Between the motor and the second gear of a small toy gearbox we need a gear that takes the drive from one end of its pin to the other. All teeth are module 0.5 at 20°.

Along the 2 mm steel pin, faces of the housing stand at x = -0.2 and 14.9. The motor's acetal pinion has 10 teeth, shifted +0.3, lies at x = 12 to 15.2 and is 11 mm away. The driven acetal wheel has 36 teeth, shifted -0.3, lies at x = 0.4 to 2.9 and is 11.5 mm away on the other side. Up to x = 9.8 the motor's flat side stands 3.45 mm from the pin's axis.

The motor idles at 4800 rpm and stalls at 4.3 mN m. The gear runs free on its pin, greased, and should be quiet. Two a set, 200,000 a year.

The centre distances settle the teeth: 2 x 11 / 0.5 - 10 = 34 for the wheel and 2 x 11.5 / 0.5 - 36 = 10 for the pinion. Their shifts are the reverse of their mates', -0.3 and +0.3, so the centres stay nominal. The plus shift also thickens the small pinion's roots and leaves 0.95 mm of wall over the bore.

Both mates are acetal, so I mould this one in PA6; unlike plastics run together with less wear and noise. Stall puts 4.3 x 3.4 / 2.5 = 5.8 N on a pinion tooth. Over 2.5 mm of face that is about 5.8 / (2.5 x 0.5 x 0.25) = 19 MPa, which PA6 carries.

The pinion is 3.8 wide and the wheel 2.5, with a 6.4 mm sleeve between them. The sleeve passes the motor with only about 0.2 mm to spare, so the motor's flats must be held to size. The bore is 2.15 mm, and each end has 0.2 mm of float.

The model, in CadQuery:

```python
"""First gear. It lies along z, which is the brief's x, from the same zero."""

import math
import cadquery as cq

DRAFT = 0.6
PLAY = 0.15  # each side of a running fit, and in all round a steel pin
MODULE, SHIFT, BACKLASH = 0.5, 0.3, 0.06
STAGES = ((10, 34), (10, 36), (12, 32))  # teeth of pinion and wheel in each stage; this gear has the 34 of the first and the 10 of the second
TRAIN_SLOPE = 11
PIN_D = 2
FIRST_X = (0, 3.8, 12.2, 14.7)


def tan(degrees):
    return math.tan(math.radians(degrees))


def polar(r, degrees):
    return r * math.cos(math.radians(degrees)), r * math.sin(math.radians(degrees))


def cone(d, z0, z1, draft):
    """A round post, d across at z0, that widens by draft toward z1."""
    high = z1 - z0
    return cq.Workplane(obj=cq.Solid.makeCone(d / 2, d / 2 + high * tan(draft), high, cq.Vector(0, 0, z0)))


def tip_radius(teeth, shift):
    return MODULE * (teeth / 2 + 1 + shift)


def teeth_of(teeth, shift, z0, z1, first=0.0):
    """A spur gear with 20 degree involute teeth; the first tooth points at that angle."""
    pitch = MODULE * teeth / 2
    base, tip, root = pitch * math.cos(math.radians(20)), tip_radius(teeth, shift), pitch + MODULE * (shift - 1.25)
    involute = lambda r: math.degrees(math.tan(a := math.acos(min(base / r, 1))) - a)
    half = lambda r: math.degrees((MODULE * (math.pi / 2 + 2 * shift * tan(20)) - BACKLASH / 2) / (2 * pitch)) + involute(pitch) - involute(r)
    middle = (max(base, root) + tip) / 2
    outline = cq.Workplane("XY", origin=(0, 0, z0)).moveTo(*polar(root, first - half(root)))
    for k in range(teeth):
        at = first + 360 * k / teeth
        if k:
            outline = outline.lineTo(*polar(root, at - half(root)))
        outline = (
            outline.threePointArc(polar(middle, at - half(middle)), polar(tip, at - half(tip)))
            .lineTo(*polar(tip, at + half(tip)))
            .threePointArc(polar(middle, at + half(middle)), polar(root, at + half(root)))
        )
    return outline.close().extrude(z1 - z0)


gear = (
    teeth_of(STAGES[1][0], SHIFT, *FIRST_X[:2], -TRAIN_SLOPE)
    .union(cone(2 * tip_radius(STAGES[1][0], SHIFT) + 0.1, *FIRST_X[1:3], DRAFT))
    .union(teeth_of(STAGES[0][1], -SHIFT, *FIRST_X[2:4], 180 + 180 / STAGES[0][1]))
    .cut(cq.Workplane("XY").circle((PIN_D + PLAY) / 2).extrude(20, both=True))
)

result = gear
```
